A shielded computer module gives off 8 W inside a robot with air inlets in its floor and vents above the fan. Keep its lid within 35 K of the room, with the fan described here. We build 1,000 a year.

Origin: the module's centre, on the circuit board's top. The module is 40.5 mm square and 3 high. On it lies a soft thermal pad, 36 mm square and 2 thick, to be squeezed by 0.5. M2.5 screws come up through the board at (-23.75, ±17.5) and (23.75, ±12).

The fan is 40 mm square with its holes on a 32 mm square. It blows upward, and its underside must sit 17 above the board to meet a duct. Neighbouring connectors leave 57 mm along x and 50 mm along y. Two of the housing's screw towers, 8.4 mm across, reach into the corners of this room: they rise past the board at (31, ±22). The piece should be earthed to the board through its screws.

Feet and fins all run one way, so this is an extrusion in 6063, sawn to 41 mm. No single piece needs shaping beyond its holes.

Two feet, 4.5 mm high, stand on the board beside the module. Their height sets the pad's squeeze: 3 + 2 - 0.5. Tightening the screws can't crush the module. They carry a 2.5 mm base, 52 mm wide.

Above it stand seven fins of 1.2 mm, 10 mm high with 2.4 mm gaps, between two ribs of 4.6 mm. The ribs lie under the fan's holes and are thick enough for M2.5 threads, 6.5 mm deep; two screws, diagonally placed, hold the fan. Fins and ribs offer about 73 cm². At 50 W/m²K, 8 W warms them by 22 K, which leaves 13 K for the pad and the air.

It is anodised black first and tapped afterwards, so the bare threads earth it.

The model, in CadQuery:

```python
"""Heat sink."""

import cadquery as cq

SIDES = (-1, 1)
MODULE_T = 3
GAP_PAD = 2
SQUEEZE = 0.5
SINK_L, SINK_W, SINK_FOOT, SINK_BASE, SINK_H, FINS, FIN_T, RIB_T = 41, 52, 4.5, 2.5, 17, 7, 1.2, 4.6
SINK_GAP = MODULE_T + GAP_PAD - SQUEEZE
SINK_SCREWS = [(a * (SINK_W - SINK_FOOT) / 2, b * y) for a, y in zip(SIDES, (17.5, 12)) for b in SIDES]
FAN_HOLES = 32
FAN_THREAD = 6.5
FAN_SCREWS = [(s * FAN_HOLES / 2, s * FAN_HOLES / 2) for s in SIDES]


def turned(profile):
    """A solid of revolution about z from (radius, z) corners."""
    return cq.Workplane("XZ").polyline(profile).close().revolve(360, (0, 0), (0, 1))


def tapped_hole(d, pitch, thread):
    """A blind tapped hole down from z = 0; the drill goes 1.5 deeper than the tap."""
    core = (d - pitch) / 2
    return turned([(0, 0), (d / 2, 0), (d / 2, -thread), (core, -thread), (core, -thread - 1.1), (0, -thread - 1.5)])


def sink_profile():
    """The extrusion: a base on two feet, two ribs for the fan's screws, and the fins between these."""
    base = (
        cq.Workplane("XZ", origin=(0, 0, SINK_GAP + SINK_BASE / 2))
        .rect(SINK_W, SINK_BASE)
        .extrude(SINK_L / 2, both=True)
    )
    feet = (
        cq.Workplane("XZ", origin=(0, 0, SINK_GAP / 2))
        .rarray(SINK_W - SINK_FOOT, 1, 2, 1)
        .rect(SINK_FOOT, SINK_GAP)
        .extrude(SINK_L / 2, both=True)
    )
    upper = cq.Workplane("XZ", origin=(0, 0, (SINK_GAP + SINK_H) / 2))
    fins = (
        upper.rarray((FAN_HOLES - RIB_T + FIN_T) / (FINS + 1), 1, FINS, 1)
        .rect(FIN_T, SINK_H - SINK_GAP)
        .extrude(SINK_L / 2, both=True)
    )
    ribs = (
        cq.Workplane("XZ", origin=(0, 0, (SINK_GAP + SINK_H) / 2))
        .rarray(FAN_HOLES, 1, 2, 1)
        .rect(RIB_T, SINK_H - SINK_GAP)
        .extrude(SINK_L / 2, both=True)
    )
    return base.union(feet).union(fins).union(ribs).edges("|Y").fillet(0.4)


part = sink_profile().cut(
    cq.Workplane("XY").pushPoints(SINK_SCREWS).circle(1.25).extrude(SINK_GAP + SINK_BASE)
)
for x, y in FAN_SCREWS:
    part = part.cut(tapped_hole(2.5, 0.45, FAN_THREAD).translate((x, y, SINK_H)))

result = part
```
